A height-adjustable column has a rectangular steel tube sliding inside another. This part guides the inner tube's lower end, so that the column neither rattles nor scrapes.

Datum: centre of the inner tube's lower end, Z up.
- Inner tube: 43 × 63 mm outside, corners of 4 mm. The part travels with it.
- Outer tube: 47 × 67 mm inside, corners of 2.5 mm. The part enters it from above.
- A gas spring 18 mm thick runs up the middle of both.
- Side load up to 400 N from any direction, when the arm on top reaches far out.
- 300 mm of travel, moved by hand a few times a day and otherwise locked; no grease, which would reach clothes.
- Dry indoor use; 60 a year.

The gap between the tubes is 2 mm a side. The glide fills it with 0.3 mm of glue and a sleeve 1.5 mm thick, 46.6 × 66.6 mm outside, which leaves 0.2 mm a side to slide.

So thin a sleeve needs a hold on the tube. A floor 3 mm thick closes under the tube's end, so the tube pushes the glide down, and glue holds it on the way up. A 25 mm hole in the floor clears the gas spring by 3.5 mm all round.

The sleeve covers 37 mm of the tube and, with the floor but less the chamfer, bears over 39 mm. Its narrower side is flat for 41.6 mm between the corners, so 400 N gives 400 / (41.6 × 39) = 0.25 MPa, which PA12 takes dry. A 1 mm chamfer round the bottom leads it into the outer tube.

The shape is too thin to mill cheaply from block, and 60 a year don't pay for a mould, so it is powder printed and used as it comes. Such prints vary by about 0.3 mm, so a pocket only 0.1 mm over the tube could come out 0.2 mm too small to go on. The pocket is therefore 43.6 × 63.6 mm, which leaves a wall of 1.5 mm and, in the tightest print, 0.15 mm a side for the glue. In the loosest it is 0.45 mm a side, so the glue is a thick epoxy, which fills the gap and backs the sleeve.

The model, in build123d:

```python
"""Column glide."""

from build123d import *

OUTER_SECTION, INNER_SECTION, COLUMN_WALL, COLUMN_R = (50, 70), (43, 63), 1.5, 4
LINER_H = 40
CUT = Mode.SUBTRACT
ON_FLOOR = (Align.CENTER, Align.CENTER, Align.MIN)


def disc(d, z0, z1, at=Location(), mode=Mode.ADD):
    with Locations(at * Pos(0, 0, min(z0, z1))):
        Cylinder(d / 2, abs(z1 - z0), align=ON_FLOOR, mode=mode)


with BuildPart() as glide:
    with BuildSketch(Plane.XY.offset(-3)):
        RectangleRounded(*(size - 2 * COLUMN_WALL - 0.4 for size in OUTER_SECTION), 2.5)
    extrude(amount=LINER_H)
    chamfer(glide.edges().group_by(Axis.Z)[0], 1)
    with BuildSketch():
        RectangleRounded(*(size + 0.6 for size in INNER_SECTION), COLUMN_R)  # leaves room for glue in the tightest print
    extrude(amount=LINER_H, mode=CUT)
    disc(25, -3, 0, mode=CUT)

result = glide.part
```
